We need a small cover for an unused round opening in the top of a chair column's chromed plastic shroud. It should sit flush, match the shroud and go in by hand without tools.

The opening is 22 mm across. Around it, the shroud's top has a recess 28.4 mm across and 1.2 mm deep. Below, the opening continues through a collar, whose lower edge lies 6.8 mm under the recess floor and can be caught from beneath. Keep within 15 mm below the recess floor, as a linkage moves further down.

It carries no load beyond a stray finger or a cleaning cloth, but meets water, hair and salon cleaners. Quantity: 10,000 a year.

A flush cover that matches chromed plastic is best moulded in ABS and chromed too. The disc is 28 mm across and 1.2 mm thick, so it fills the recess with 0.2 mm of play all round. Its top edge is rounded by 0.5 mm.

Two opposite hooks, 4 mm wide and 9 mm long, replace screws. Their catching faces lie 7 mm under the disc, 0.2 mm beyond the collar's edge, so they can snap out fully. Each barb stands 0.35 mm outside the opening's radius. Bending a hook 1.1 mm thick that far over 7 mm strains it by about 1.5 × 0.35 × 1.1 / 7² = 1.2%, once, at assembly. Whether the plating on the hooks stands this is to be tested.

The barbs are undercuts, so the mould needs a slide behind each one.

The model, in CadQuery:

```python
"""Cap. Blanks the second hole in the shroud's top."""

import cadquery as cq

CAP_D = 28
CAP_T = 1.2
CAP_HOLE = 22
CATCH = 7
HOOK_W = 4
HOOK_L = 9
BARB = 0.4

r = CAP_HOLE / 2 - 0.05

# two snap hooks
hooks = (
    cq.Workplane("XZ")
    .polyline([
        (r - 1.1, 0),
        (r - 1, -HOOK_L),
        (r - 0.3, -HOOK_L),
        (r + BARB, -CATCH - 0.4),
        (r + BARB, -CATCH),
        (r, -CATCH),
        (r, 0),
    ])
    .close()
    .revolve(360, (0, 0, 0), (0, 1, 0))
    .intersect(cq.Workplane("XY").box(CAP_D, HOOK_W, 2 * HOOK_L))
)

cap = (
    cq.Workplane("XY")
    .circle(CAP_D / 2)
    .extrude(CAP_T)
    .faces(">Z")
    .edges()
    .fillet(0.5)
    .union(hooks)
)

result = cap
```
